Welders push cut steel against this small locating piece, which is bolted on a table with a grid of holes.

- Table bores are 28 mm, 100 mm apart in a row. Neighbouring rows lie 50 mm apart and are offset by 50 mm.
- One or two lock bolts hold it. Each has a 27.95 mm shank, a rubber ring round it that stands out to 28.7 mm, and a 40 mm collar, and grips 29.1 to 31 mm in total, of which the table is 15 mm.
- It may also be used as the rear plate on a bolt, whose three balls then bear on a 45° seat behind it.
- With one bolt it must reach every position along a row.
- Its long edges locate the work and should fall midway between rows.
- A clamp may press on it with 3500 N; otherwise it sees hand knocks.
- Spatter and heat from nearby welds.
- Yearly need: 1200.

To reach every position along a row, one bolt must be able to slide a full 100 mm pitch. That sets a slot 28 mm wide with 100 mm between its end centres, which also takes two bolts in neighbouring bores of the row.

The locating edges must lie midway between rows 50 mm apart, so they stand 25 mm from the slot's line and the bar is 50 mm wide. That leaves 11 mm of steel beside the slot and at its outer end, and the 40 mm collar bears fully inside the edges. Overall length is 200 mm, of which the slot alone needs 150 mm and a round bore beyond it the rest.

Thickness is 15 mm, because the bolt's grip less the table allows 14.1 to 16 mm. The piece is laser cut from S355 plate and milled, since laser edges are too rough to locate from. The slot has a 1 mm lead-in on top and a 2 mm chamfer below as the ball seat. For a rear plate the slot alone falls short: the balls sit 120° apart, and in a slot at most two of the three reach the seat. So a round 28 mm bore with the same chamfers lies 50 mm beyond one end centre of the slot, and there all three bear. Between slot and bore stand 22 mm of steel. Corners are rounded to 3 mm, and the finish is blackened.

The part in build123d (millimetres):

```python
"""Small stop."""

from build123d import *

BORE, PITCH, PLATE, SINK = 28, 100, 15, 1
BALL_SEAT = 2  # the chamfer behind each bore and slot, on which a bolt's balls bear
STEP, MARGIN = PITCH / 2, PITCH / 4
SMALL_STOP = 200
CORNER = 3


def slot(start, end):
    """Cuts a slot for the bolts into the open sketch."""
    return SlotCenterPoint((Vector(start) + Vector(end)) / 2, end, BORE, mode=Mode.SUBTRACT)


def sink(plate):
    """Chamfers the bores and slots of the open plate: a lead-in for the bolts' rings, and behind it the seat for their balls."""
    for side, size in (-1, SINK), (0, BALL_SEAT):
        chamfer(plate.faces().sort_by(Axis.Z)[side].inner_wires().edges(), size)


length = SMALL_STOP
slot_length = SMALL_STOP - PITCH
holes = (SMALL_STOP - STEP,)  # a round seat for all three balls, when the stop is the rear plate

with BuildPart() as p:
    with BuildSketch():
        with Locations((length / 2 - MARGIN, 0)):
            RectangleRounded(length, STEP, CORNER)
        slot((0, 0), (slot_length, 0))
        for x in holes:
            with Locations((x, 0)):
                Circle(BORE / 2, mode=Mode.SUBTRACT)
    extrude(amount=PLATE)
    sink(p)

result = p.part
```
